A small forward-looking camera rides on a flat electronics deck inside a sealed, dry hull. It has to look out along the hull's axis, and something must set it at the right height.

- Datum: the deck's top face, under the camera's middle; X along the line of sight.
- The hull's axis, and so the lens, lies 22 mm above the datum.
- The camera body is 30 mm long in X, 29 mm wide and 29 mm high, with the lens in the middle of its front.
- Its underside has two M3 threads, 7 mm deep, at X = -9 and +9.
- The deck is 3.04 mm thick, with 3.4 mm holes under those threads.
- Load: the camera's 95 g, and handling when the deck is drawn out.
- One is needed a year.

The height follows from the camera: 22 mm less half of 29 mm leaves 7.5 mm. A plain block fills that gap. In plan it is 30 × 28 mm, nearly the camera's own footprint, so the body stands flat and cannot rock on its two screws. The upright corners are rounded to 3 mm.

Two 3.4 mm holes, 18 mm apart, run straight through. M3 × 16 screws come from below the deck and pass deck and block, which leaves 16 - 3.04 - 7.5 = 5.5 mm of thread in the camera, short of the bottom of its 7 mm holes.

With 95 g on it, strength decides nothing. I print it in PA12 powder: a single piece needs no tooling and can share a build with other parts.

CAD program (FreeCAD, mm):

```python
"""Camera riser."""

import FreeCAD as App
import Part
from FreeCAD import Vector

CLEAR = {3: 3.4, 4: 4.5, 5: 5.5}
HULL_TRAY_TOP = -22
CAMERA_W = 29
CAMERA_SCREW = 9


def block(xs, ys, zs, radius=0):
    """A block between two values on each axis, with its upright edges rounded."""
    (x0, x1), (y0, y1), (z0, z1) = sorted(xs), sorted(ys), sorted(zs)
    box = Part.makeBox(x1 - x0, y1 - y0, z1 - z0, Vector(x0, y0, z0))
    if not radius:
        return box
    upright = [e for e in box.Edges if e.BoundBox.ZLength > (z1 - z0) / 2]
    return box.makeFillet(radius, upright)


def holes(spots, diameter, z0, z1):
    """A pattern of holes along Z."""
    return [Part.makeCylinder(diameter / 2, abs(z1 - z0), Vector(x, y, min(z0, z1))) for x, y in spots]


RISER_H = -HULL_TRAY_TOP - CAMERA_W / 2

part = block((-15, 15), (-14, 14), (0, RISER_H), 3)
part = part.cut(holes([(-CAMERA_SCREW, 0), (CAMERA_SCREW, 0)], CLEAR[3], 0, RISER_H))

result = part
Part.show(result)
```
